- Carries a tilting camera head on top of a robot's mast and turns with the pan drive.
- Pan hub below: flat face, four M4 threads on a 31 mm circle about the vertical axis.
- The tilt axis lies 81 mm above that face.
- Tilt hub on one side: the same four threads, its face 63 mm from the pan axis. It holds this part still while the head turns.
- On the other side a trunnion, 16 mm across, turns with the head and passes 63 mm from the pan axis.
- The head is 104 mm long, 96 mm high and 112 mm wide, centred on both axes. It tilts 90° up and down.
- The head weighs about 1.2 kg; bumps reach 10 g.
- Out in the weather, 40 a year.

The head needs support on both sides of one axis, so I use a U, laser-cut and bent from 4 mm 5052. The 4 mm inside radius is tight for that sheet, so the first bends are checked for cracks. It is painted against the weather, with the trunnion's hole masked: a coat of 0.06 mm a side would take 0.12 mm, and the trunnion has only 0.1 mm of play.

The arms stand 126 mm apart inside, to meet the hub's face. The head's corner swings on a radius of √(52² + 48²) = 71 mm, and the base's upper face lies 77 mm below the axis, so 6 mm stays free.

One arm has the four-hole pattern. The other has a plain 16.1 mm hole in which the trunnion turns and can slide, so a bend that is slightly off doesn't squeeze the head. A sideways bump therefore loads the hub's arm alone: 118 N × 81 mm on a section 44 × 4 mm is 82 MPa, against a yield of about 190. The upper corners are rounded to 18 mm.

The model, in CadQuery:

```python
"""Yoke."""

import cadquery as cq

PAN_TOP = 738
TILT_Z = 826
CAMERA_BOX = (104, 112, 96)
HUB_L, HUB_PCD, YOKE_T, YOKE_W = 7, 31, 4, 44
CLEARANCE = {3: 3.4, 4: 4.5, 5: 5.5, 6: 6.6, 8: 9, 10: 11, 12: 13}


def both_ends(points):
    return list(points) + [(-p[0], *p[1:]) for p in points[::-1]]


YOKE_Y, YOKE_H = CAMERA_BOX[1] / 2 + HUB_L, TILT_Z - PAN_TOP - HUB_L

y, t, top = YOKE_Y, YOKE_T, YOKE_H + YOKE_W / 2

yoke = (
    cq.Workplane("YZ")
    .polyline(both_ends([(y + t, 0), (y + t, top), (y, top), (y, t)]))
    .close()
    .extrude(YOKE_W / 2, both=True)
)
yoke = yoke.edges(cq.selectors.BoxSelector((-1, -y - 1, t - 1), (1, y + 1, t + 1))).fillet(t)
yoke = yoke.edges("|X and <Z").fillet(2 * t)
yoke = yoke.edges("|Y and >Z").fillet(18)

yoke = (
    yoke.copyWorkplane(cq.Workplane("XY", origin=(0, 0, t)))
    .polarArray(HUB_PCD / 2, 45, 360, 4)
    .hole(CLEARANCE[4], t)
    .copyWorkplane(cq.Workplane("XZ", origin=(0, -(y + t), YOKE_H)))
    .polarArray(HUB_PCD / 2, 45, 360, 4)
    .hole(CLEARANCE[4], t)
    .copyWorkplane(cq.Workplane("XZ", origin=(0, y, YOKE_H)))
    .hole(16.1, t)
)

result = yoke
```
